A plastic pesticide tank, 28 kg when full, has to ride outside a robot's cabinet wall on a support that also holds a 0.3 kg pump underneath. From the wall's face (x), the rail's plane (y) and the cabinet's floor (z), the tank fills x 6 to 277 and y ±182 and stands at z 4.5, with its centre of mass near x 142, z 145; 36 mm port bosses point down at (185,0), (182,−100) and (240,70), the pump hangs from M4 studs at (56,±27), and the wall has M6 threads at (y,z) = (±60,19), (±155,30), (±155,160) and (±155,190). End stops can brake the robot at 13 m/s² along x, the tank must lift out upward, spills and hosing are routine, and 200 are needed a year.

An open trough lets the tank drop in from above and needs no straps. It is laser-cut from 1.5 mm stainless 304 and folded from one blank, 300 mm long with the lip on its end and 370 mm wide, with 1.5 mm of play at the tank's sides and end.

The sides fall from z 208 at the wall to 139 at the free end, because bending is greatest at the wall. Tabs 50 mm wide turn in against the wall for six of the M6 screws. Weight and braking together give 275 x 0.142 + 364 x 0.142 = 91 N m, or about 130 N pull on each of the four upper screws.

Floor holes of 46 mm clear the port bosses, and 4 mm holes take clinched pump studs. Windows in floor, sides and end save weight.

The end is folded from the floor, and both its upright corners are welded to the sides. A 20 mm lip, folded outward along its top edge, stiffens it and leaves the tank's way out clear. Beside the end's 300 x 82 mm window just 33 mm of sheet remains at each edge, so without lip and welds a full-speed stop would bend it. Even if the tank pressed only at mid-height, 41 mm above the window's lower edge, the two strips would see 364 x 41 / (2 x 33 x 1.5² / 6) = 600 MPa, and stainless 304 yields at about 210. With all 364 N spread along the top edge, the lip and the 27 mm strip under it carry 364 x 0.367 / 8 = 16.7 N m at about 90 MPa, or 115 if this angle section bends askew. That case has to be tested.

The model, in CadQuery:

```python
"""Cradle. The wall's face is at x = 400; y counts from the rail's plane and z from the cabinet's floor."""

import cadquery as cq

SHEET = 1.5
RELIEF = 1.5
SEAM = 0.3
EDGE_BREAK = 0.2  # brushed onto the cut edges that a hand meets
CAB_L = 400
CAB_HALF = 185
CRADLE_BOLTS = [(a * y, z) for a in (-1, 1) for y, z in ((60, 19), (155, 30), (155, 160), (155, 190))]
CRADLE_END, CRADLE_Z, CRADLE_HIGH, CRADLE_LOW, CRADLE_TAB = 680, 3, 208, 139, 50
CRADLE_HOLE, CRADLE_LIP, END_WINDOW, END_LIP = 7, 30, (300, 82), 20
CRADLE_WINDOWS = [(480, 105, 90, 100), (572, 105, 60, 100), (470, -110, 70, 90), (642, -35, 40, 100)]  # x, y, length, width
WINDOW, WINDOW_R = [(416, 25), (643, 25), (643, 120), (416, 177)], 16
BOSS_WAY = 46
OUTLET, RETURN = (585, 0), (582, -100)
TANK_DRAIN = (640, 70)
FLOOR_PORTS = [OUTLET, RETURN, TANK_DRAIN]
PUMP_X = 456
MOUNT_Y = 27
PUMP_MOUNTS = [(PUMP_X, a * MOUNT_Y) for a in (-1, 1)]


def folded(points, gauge):
    """Section of a bent sheet: one face runs through the points, the metal lies to their left."""
    path = [cq.Vector(*p) for p in points]
    ways = [(b - a).normalized() for a, b in zip(path, path[1:])]
    lefts = [cq.Vector(-w.y, w.x) for w in ways]
    other = [p + (a + b) * (gauge / (1 + a.dot(b))) for p, a, b in zip(path, lefts[:1] + lefts, lefts + lefts[-1:])]
    strip = cq.Sketch().polygon([(p.x, p.y) for p in path + other[::-1] + path[:1]])
    for outer, inner in list(zip(path, other))[1:-1]:
        strip = strip.vertices(cq.NearestToPointSelector(inner.toTuple())).fillet(gauge).reset()
        strip = strip.vertices(cq.NearestToPointSelector(outer.toTuple())).fillet(2 * gauge).reset()
    return strip


def break_edges(sheet, size):
    """Chamfers a sheet's outline and cut-outs on both faces. Round holes stay square, for the clinched studs."""
    faces = sheet.faces().vals()
    sides, skin, cut = {}, sorted(faces, key=lambda f: f.Area())[-2:], []
    for face in faces:
        for edge in face.Edges():
            sides.setdefault(edge.hashCode(), []).append(face)
    for face in skin:
        for edge in face.Edges():
            other = next(f for f in sides[edge.hashCode()] if f is not face)
            middle = edge.positionAt(0.5)
            if face.normalAt(middle).dot(other.normalAt(middle)) < 0.5:
                cut.append(edge)
            elif other not in skin:
                skin.append(other)
    return sheet.newObject([edge for edge in cut if not edge.IsClosed()]).chamfer(size)


bend = 2 * SHEET + RELIEF
start, low = CAB_L + 2 * SHEET, CRADLE_Z + bend

trough = [(-CAB_HALF, low), (-CAB_HALF, CRADLE_Z), (CAB_HALF, CRADLE_Z), (CAB_HALF, low)]
cradle = (
    cq.Workplane("YZ", origin=(CAB_L + bend, 0, 0))
    .placeSketch(folded(trough, SHEET))
    .extrude(CRADLE_END - CAB_L - 2 * bend)
)
floor = [(CAB_L + bend, CRADLE_Z), (CRADLE_END, CRADLE_Z), (CRADLE_END, low)]
cradle = cradle.union(
    cq.Workplane("XZ", origin=(0, CAB_HALF - bend, 0))
    .placeSketch(folded(floor, SHEET))
    .extrude(2 * (CAB_HALF - bend))
)

# The end is TIG-welded to the sides at both upright corners; its lip turns outward, clear of the tank, and has round corners
end_half = CAB_HALF - SHEET - SEAM
cradle = cradle.union(
    cq.Workplane(origin=(CRADLE_END - SHEET, -end_half, low))
    .box(SHEET, 2 * end_half, CRADLE_LOW - bend - low, centered=False)
)
end_lip = [(CRADLE_END + END_LIP, CRADLE_LOW), (CRADLE_END - SHEET, CRADLE_LOW), (CRADLE_END - SHEET, CRADLE_LOW - bend)]
cradle = cradle.union(
    cq.Workplane("XZ", origin=(0, end_half, 0))
    .placeSketch(folded(end_lip, SHEET))
    .extrude(2 * end_half)
    .edges("|Z and >X")
    .fillet(WINDOW_R)
)

side = [(start, low), (CRADLE_END - SHEET, low), (CRADLE_END - SHEET, CRADLE_LOW), (start, CRADLE_HIGH)]
for y in (SHEET - CAB_HALF, CAB_HALF):
    cradle = cradle.union(cq.Workplane("XZ", origin=(0, y, 0)).polyline(side).close().extrude(SHEET))
cradle = cradle.cut(
    cq.Workplane("XZ", origin=(0, CAB_HALF, 0))
    .polyline(WINDOW)
    .close()
    .extrude(2 * CAB_HALF)
    .edges("|Y")
    .fillet(WINDOW_R)
)

tab = [(CAB_L, CRADLE_TAB - CAB_HALF), (CAB_L, -CAB_HALF), (CAB_L + bend, -CAB_HALF)]
for line in (tab, [(x, -y) for x, y in tab[::-1]]):
    cradle = cradle.union(
        cq.Workplane(origin=(0, 0, low)).placeSketch(folded(line, SHEET)).extrude(CRADLE_HIGH - low)
    )
lip = [(CAB_L, CRADLE_LIP), (CAB_L, CRADLE_Z), (CAB_L + bend, CRADLE_Z)]
lip_half = CAB_HALF - CRADLE_TAB - bend
cradle = cradle.union(
    cq.Workplane("XZ", origin=(0, lip_half, 0)).placeSketch(folded(lip, SHEET)).extrude(2 * lip_half)
)

cradle = cradle.cut(
    cq.Workplane("YZ", origin=(CRADLE_END, 0, (CRADLE_Z + CRADLE_LOW) / 2))
    .rect(*END_WINDOW)
    .extrude(-SHEET)
    .edges("|X")
    .fillet(WINDOW_R)
)
for x, y, length, width in CRADLE_WINDOWS:
    cradle = cradle.cut(
        cq.Workplane(origin=(x, y, CRADLE_Z)).rect(length, width).extrude(SHEET).edges("|Z").fillet(WINDOW_R)
    )
for d, points in ((BOSS_WAY, FLOOR_PORTS), (4, PUMP_MOUNTS)):
    cradle = cradle.cut(cq.Workplane(origin=(0, 0, CRADLE_Z)).pushPoints(points).circle(d / 2).extrude(SHEET))
cradle = cradle.cut(
    cq.Workplane("YZ", origin=(CAB_L, 0, 0)).pushPoints(CRADLE_BOLTS).circle(CRADLE_HOLE / 2).extrude(SHEET)
)

result = break_edges(cradle, EDGE_BREAK)
```
